A cast robot arm is a hollow box, open at both ends. Your part shuts one end against dust and hands.

The end face is 97 mm high and 166 mm wide at top and bottom. Its sides bulge by 4 mm each, to 174 mm at mid height, and its corners are rounded to 6 mm. Measured from the middle of the face, M4 threads 7 mm deep lie at (±75, ±41.5) mm. The wall round the opening is 6 mm thick. Each thread sits in a corner boss that ends flush with the face: 19 mm wide and 14 mm high, measured from the arm's outside, and 20 mm deep.

The arm swings about an upright axis 81 mm inside this face, past a fixed post. Nothing may reach further than 135 mm from that axis. Expect knocks but no working load, in a dry hall. The arm is painted white. We fit two per robot, so 1600 a year.

The cap follows the arm's own outline, bulged sides included, so no edge stands proud to catch a carton. It is moulded in white ABS, 2.5 mm thick, which needs no paint.

Only the first 2.5 mm is an upright rim. From there the sides slope in to a dome 10 mm high. The widest corner thus stays close to the end face, about 121 mm from the swing axis, inside the 135 mm allowed.

The dome drops 5 mm from its middle to the screws and gives the thin shell its stiffness. Four 8.6 mm wells take the screws, on floors that bear directly on the casting. They are only 2.5 mm deep, so the 4 mm head of an M4 cap screw would stand 1.5 mm out of the dome and could catch a carton. The screws are therefore M4 × 8 button heads, which are 2.2 mm high and stay below it. They take a 2.5 mm key.

Walls have 2° of draft. The corners under the dome, and those where the screw bosses join the rim, are rounded to at least 1.25 mm so that the shell fills evenly and doesn't crack from a sharp root. The wells' own roots, where a knock could start a crack if they were sharp, have a 0.25 mm radius, the most that fits beside a 7.6 mm button head with the play in its hole.

CAD program (build123d, mm):

```python
"""End cap. The origin is at the middle of the end face's lower edge, 48.5 mm below the middle of the face; y points up, and z out from the casting."""

import math
from build123d import *

CLEAR = {3: 3.4, 4: 4.5, 5: 5.5, 6: 6.6, 8: 9, 10: 11}
CUT = Mode.SUBTRACT


def both_sides(*points):
    return [(x, side * y) for x, y in points for side in (1, -1)]


def corners(x, y, centre=(0, 0)):
    return [(centre[0] + u, centre[1] + v) for u, v in both_sides((x, y), (-x, y))]


def slope(degrees):
    return math.tan(math.radians(degrees))


ARM_H = 97
ARM_HALF = 83
ARM_CROWN = 4
ARM_R = 6
END_SCREWS = corners(75, 41.5, (0, ARM_H / 2))
END_CAP_RIM, END_CAP_H = 2.5, 10
PLASTIC_WALL, MOULD_DRAFT, SCREW_WELL, CAP_BEVEL, CAP_SAG = 2.5, 2, 8.6, 0.6, 5
INSIDE_R, BOSS_BLEND = PLASTIC_WALL / 2, 1.4  # in the corners under the dome, and where a screw's boss joins the rim
WELL_ROOT_R = 0.25  # round the floor of each well, clear of an M4 button head


def revolved(profile):
    """A body of revolution from a profile of (diameter, z)."""
    return Solid.revolve(Face(Wire.make_polygon([(d / 2, 0, z) for d, z in profile])), 360, Axis.Z)


def turned(profile, at=((0, 0),), mode=Mode.ADD, on=Plane.XY):
    """Bodies of revolution at these points of a plane."""
    with Locations(*[on.location * Pos(x, y) for x, y in at]):
        add(revolved(profile), mode=mode)


def inset(sketch, by):
    """The outline moved inward, with its corners left sharp."""
    return Face(sketch.faces()[0].outer_wire().offset_2d(-by, kind=Kind.INTERSECTION)) if by else sketch.faces()[0]


def tapered(*rows, mode=Mode.ADD):
    """Ruled walls through rows of (height, outline)."""
    loft([outline.moved(Pos(0, 0, z)) for z, outline in rows], ruled=True, mode=mode)


def arm_facets():
    with BuildSketch() as s:
        with BuildLine():
            for side in (1, -1):
                ThreePointArc((side * ARM_HALF, 0), (side * (ARM_HALF + ARM_CROWN), ARM_H / 2), (side * ARM_HALF, ARM_H))
            for z in (0, ARM_H):
                Line((-ARM_HALF, z), (ARM_HALF, z))
        make_face()
    return s.sketch.face()


def arm_outline():
    with BuildSketch() as s:
        add(arm_facets())
        fillet(s.vertices(), ARM_R)
    return s.sketch.face()


def cap_row(outline, z, rim, share, wall, screws):
    """A cap's outline at the height z, shrunk to this share by its bevel; with a wall, the room between its screws' bosses."""
    with BuildSketch() as s:
        add(inset(outline, wall + min(z, rim) * slope(MOULD_DRAFT)).scale(share, about=outline.center()))
        if wall:
            with Locations(*screws):
                Circle(SCREW_WELL / 2 + wall + z * slope(MOULD_DRAFT), mode=CUT)
    row = s.faces().sort_by(SortBy.AREA)[-1]
    return z, row.fillet_2d(BOSS_BLEND, row.vertices()) if wall else row


outline = arm_outline()
rim = END_CAP_RIM
height = END_CAP_H
screws = END_SCREWS

middle = outline.center()
ball = (Vector(screws[0]) - middle).length ** 2 / (2 * CAP_SAG)
top = 1 - 2 * (height - rim) * CAP_BEVEL / outline.bounding_box().size.Y
shells = []
for wall in (0, PLASTIC_WALL):
    with BuildPart() as shell:
        tapered(*[cap_row(outline, z, rim, share, wall, screws) for z, share in ((0, 1), (rim - wall / 4, 1), (height + 1, top))])
        with Locations(Pos(middle.X, middle.Y, height - ball) * Rot(90, 0, 0) * Rot(0, 0, 90)):
            Sphere(ball - wall, mode=Mode.INTERSECT)
        if wall:
            fillet(shell.faces().filter_by(GeomType.SPHERE).edges(), INSIDE_R)
    shells.append(shell.part)
with BuildPart() as well:
    turned([(0, 0), (CLEAR[4], 0), (CLEAR[4], PLASTIC_WALL), (SCREW_WELL, PLASTIC_WALL), (SCREW_WELL + 2 * height * slope(MOULD_DRAFT), height), (0, height)])
    fillet(well.edges().filter_by(GeomType.CIRCLE).filter_by(lambda e: abs(e.radius - SCREW_WELL / 2) < 0.01), WELL_ROOT_R)
with BuildPart() as p:
    add(shells[0])
    add(shells[1], mode=CUT)
    with Locations(*screws):
        add(well.part.solid(), mode=CUT)

result = p.part
```
